This part hangs a small motor, shaft down, behind the keel of an indoor airship. Its propeller makes the craft climb. The datum is the shaft axis at the motor's front (lower) face.

- Motor: 12 mm across with two flats 10 apart, facing port and starboard; 15 long. Solder tags stand on its upper end, 3.5 mm ahead of and behind the axis.
- Keel: an upright board 3 mm thick on the centreline. Its rear edge is 11 mm ahead of the axis, from 11 to 28 mm up. It has a 2.4 mm cross hole 17.5 mm ahead and 18 up.
- A boom passes overhead, 38 mm up. The propeller turns from 4 mm below the datum downward.
- Thrust is 0.12 N either way, torque 1.1 mN·m. The motor sheds up to 1.3 W and needs air.
- It must come out with propeller and leads attached, using small hand tools.
- Ten a year.

The motor has to leave sideways, because its propeller and leads block both ends. So the clip is open at the back. It is printed in PA12 powder as one piece with its mount.

Two cheeks lie on the motor's flats with 0.05 mm of play, in walls of 1.7 mm. An M2 screw behind the motor draws them together; it passes 0.2 mm outside the can and also bars the way out. The flats take the torque. Lips of 1.4 mm at both ends take the thrust. They cover only the front edge of the motor's end faces and stay about 0.9 mm clear of the nearer tag. The cheeks taper toward the screw, so most of the can is open to the air.

The mount is a fork with a 3.3 mm slot, 12 mm deep. Its floor bears on the keel's rear edge over 14 mm of height, which keeps the shaft upright, and a second M2 screw goes through the keel's hole.

The part in CadQuery (millimetres):

```python
"""Lift clip. Its fork straddles the keel, and bears on the keel's edge.
The origin is the brief's datum, but z points down the shaft and x points aft.
LIFT_X, LIFT_Z, RISER_LUG and FORK_BOLT are places in the craft, with x forward and z up."""

import cadquery as cq

SLOT = 3.3
RISER_LUG = -64
LEAD_IN = 0.3
MOTOR_D = 12
MOTOR_FLATS = 10
MOTOR_LENGTH = 15
LIFT_X = -75
LIFT_Z = 52
CLIP_PLAY, CLIP_WALL, END_PLAY, LIP, LIP_X = 0.05, 1.7, 0.1, 1.4, -4.6  # the lips reach in to LIP_X, clear of the motor's tags
EAR_X, EAR_Z, EAR_R, CHEEK_ROOT = 7.2, -MOTOR_LENGTH / 2, 3, 10  # the screw lies just outside the can
MOUNT_WIDTH = 7
FORK_BOLT, FORK_HEIGHT, FORK_DEPTH = (-57.5, 70), 14, 12
M2_HOLE = 2.4
SIDES = (1, -1)


def can_block(grow, half):
    """The can's section, open towards the ears, to half its length each way from EAR_Z."""
    width = MOTOR_FLATS + 2 * grow
    middle = cq.Workplane("XY", origin=(0, 0, EAR_Z))
    flats = middle.box(2 * MOTOR_D, width, 2 * half)
    ears = middle.box(EAR_X + 2 * EAR_R, width, 2 * half, centered=(False, True, True))
    return middle.circle(MOTOR_D / 2 + grow).extrude(half, both=True).intersect(flats).union(ears)


CLIP_WIDTH = MOTOR_FLATS + 2 * (CLIP_PLAY + CLIP_WALL)
SPINE_X = -MOTOR_D / 2 - 0.5  # where a mount meets the clip


def clip(mount):
    """The motor's open clip, on a mount. The can lies between two lips, and a screw draws the cheeks on its flats.
    With the screw out, the motor lifts out sideways with its propeller and leads. Over half the motor's surface is bare to the air."""
    half = MOTOR_LENGTH / 2 + END_PLAY
    side = [(-MOTOR_D, MOTOR_LENGTH), (LIP_X, MOTOR_LENGTH), (LIP_X, CHEEK_ROOT / 2), (EAR_X, EAR_R)]
    outline = [(x, EAR_Z - z) for x, z in side] + [(x, EAR_Z + z) for x, z in side[::-1]]
    cheeks = (
        cq.Workplane("XZ")
        .polyline(outline).close()
        .extrude(CLIP_WIDTH, both=True)
        .moveTo(EAR_X, EAR_Z).circle(EAR_R)
        .extrude(CLIP_WIDTH, both=True)
        .moveTo(EAR_X, EAR_Z).circle(M2_HOLE / 2)
        .extrude(CLIP_WIDTH, both=True, combine="cut")
    )
    # lead-in between the lips
    lead_in = (
        cq.Workplane("XZ")
        .pushPoints([(LIP_X, EAR_Z + s * half) for s in SIDES])
        .polygon(4, 2 * LEAD_IN)
        .extrude(MOTOR_D / 4, both=True)
    )
    return (
        can_block(CLIP_PLAY + CLIP_WALL, half + LIP)
        .intersect(cheeks)
        .union(mount)
        .cut(can_block(CLIP_PLAY, half))
        .cut(lead_in)
    )


bolt, floor = (LIFT_X - FORK_BOLT[0], LIFT_Z - FORK_BOLT[1]), LIFT_X - RISER_LUG
top, low = bolt[1] - FORK_HEIGHT / 2, bolt[1] + FORK_HEIGHT / 2
slot = cq.Workplane("XY", origin=(floor - FORK_DEPTH / 2, 0, bolt[1])).box(FORK_DEPTH, SLOT, 3 * FORK_HEIGHT)
fork = (
    cq.Workplane("XZ")
    .polyline([(floor - FORK_DEPTH, top), (SPINE_X, top), (SPINE_X, 0), (floor - 2, low), (floor - FORK_DEPTH, low)])
    .close()
    .extrude(MOUNT_WIDTH / 2, both=True)
    .edges("|Y and <X").fillet(4)
    .moveTo(*bolt).circle(M2_HOLE / 2)
    .extrude(MOUNT_WIDTH, both=True, combine="cut")
    .cut(slot)
)

result = clip(fork)
```
